- Job: the horizontal member inside a quadcopter's arm, which also carries the motor at the arm's end.
- Datum: x from the craft's centre, along the arm.
- It lies between two upright cheeks, 2 mm thick, whose inner faces are 17 mm apart. They can take tabs up to 10 mm long, centred at x = 68, 121, 170 and 209. Their top edge drops to this piece's underside between x = 218 and 221; from there to their end at x = 225 they only carry it from below.
- Motor: axis at x = 235, 28 mm across, four M3 holes in a cross on circles of 16 and 19 mm. Seen from above, and anticlockwise from the arm's outward direction, the 16 mm pair lies at 45° and 225°, the 19 mm pair at 135° and 315°. Its shaft's clip is 6 mm across and turns.
- A blade guard lies between this piece and the motor, and needs one more M3 screw at x = 254.
- Three 2.2 mm motor leads run along the top.
- Load: 25 N up or down on the guard's rim at x = 347.
- It's bonded in for good. Four a year.

The load case sets the thickness. Past the last tab, from x = 214, the cheeks no longer hold this piece against an upward knock. There the moment is 25 × 132 = 3,300 N mm, on a width of 16.3 mm between the tab reliefs. At 3.2 mm thick that gives 119 MPa; at 2 mm it would be 305 MPa, too near the 350 MPa or so of glass laminate. A bonded piece can't be replaced, so I take 3.2 mm.

It is a flat shape with holes, routed from FR4 sheet. The body is 16.8 mm wide, 0.2 mm less than the gap. Four pairs of tabs reach the cheeks' outer faces at 21 mm.

The end widens to a 30 mm disc that backs the whole motor base, with an 8 mm hole under the shaft's clip. A 14 mm wide nose carries the guard's extra screw. Four cross slots are centred from x = 135 to 156.

CAD program (CadQuery, mm):

```python
"""Arm web. The flat web between the side plates; its end is the motor's seat."""

import math
import cadquery as cq

MOTOR_R = 235
PLATE = 2  # side plates and hub: black glass laminate
WEB_T = 3.2  # the same laminate; the web alone carries motor and guard beyond its last tab
SLOT_PLAY = 0.2
RELIEF_R = 0.85  # the cutter's run-out at the roots of the tabs
M3_CLEAR = 3.2
ARM_W = 21
ARM_INSIDE = ARM_W - 2 * PLATE
WEB_W = ARM_INSIDE - SLOT_PLAY
WEB_ROOT, WEB_TABS, WEB_TAB_L = 42, (68, 121, 170, 209), 10
WEB_SLOTS, WEB_SLOT = (135, 142, 149, 156), (11, 3)
SEAT_D, SEAT_NOSE_W, GUARD_SCREW_X = 30, 14, 19
SEAT_HOLE = 8  # clears the shaft's clip
MOTOR_HOLES = [(r * math.cos(math.radians(a)), r * math.sin(math.radians(a)))  # 28 mm outrunner: M3 on 16 and 19
               for r, a in ((8, 45), (9.5, 135), (8, 225), (9.5, 315))]


def tab_reliefs(middles, length, edge, side):
    """Centres of the reliefs at the roots of the tabs that stand out from the line y = edge."""
    out = RELIEF_R / math.sqrt(2)
    return [(x + end * (length / 2 + out), edge + side * out) for x in middles for end in (-1, 1)]


web = (
    cq.Workplane("XY")
    .pushPoints([((WEB_ROOT + MOTOR_R) / 2, 0)])
    .rect(MOTOR_R - WEB_ROOT, WEB_W)
    .extrude(WEB_T)
    .pushPoints([(MOTOR_R, 0)])
    .circle(SEAT_D / 2)
    .extrude(WEB_T)
    .pushPoints([(MOTOR_R + GUARD_SCREW_X / 2, 0)])
    .slot2D(GUARD_SCREW_X + SEAT_NOSE_W, SEAT_NOSE_W)
    .extrude(WEB_T)
    .pushPoints([(x, 0) for x in WEB_TABS])
    .rect(WEB_TAB_L, ARM_W)
    .extrude(WEB_T)
    .pushPoints([at for side in (-1, 1) for at in tab_reliefs(WEB_TABS, WEB_TAB_L, side * WEB_W / 2, side)])
    .circle(RELIEF_R)
    .cutBlind(WEB_T)
    .pushPoints([(x, 0) for x in WEB_SLOTS])
    .slot2D(*WEB_SLOT, angle=90)
    .cutBlind(WEB_T)
)
web = (
    web.faces(">Z")
    .workplane(origin=(MOTOR_R, 0, WEB_T))
    .hole(SEAT_HOLE)
    .pushPoints([*MOTOR_HOLES, (GUARD_SCREW_X, 0)])
    .hole(M3_CLEAR)
)

result = web
```
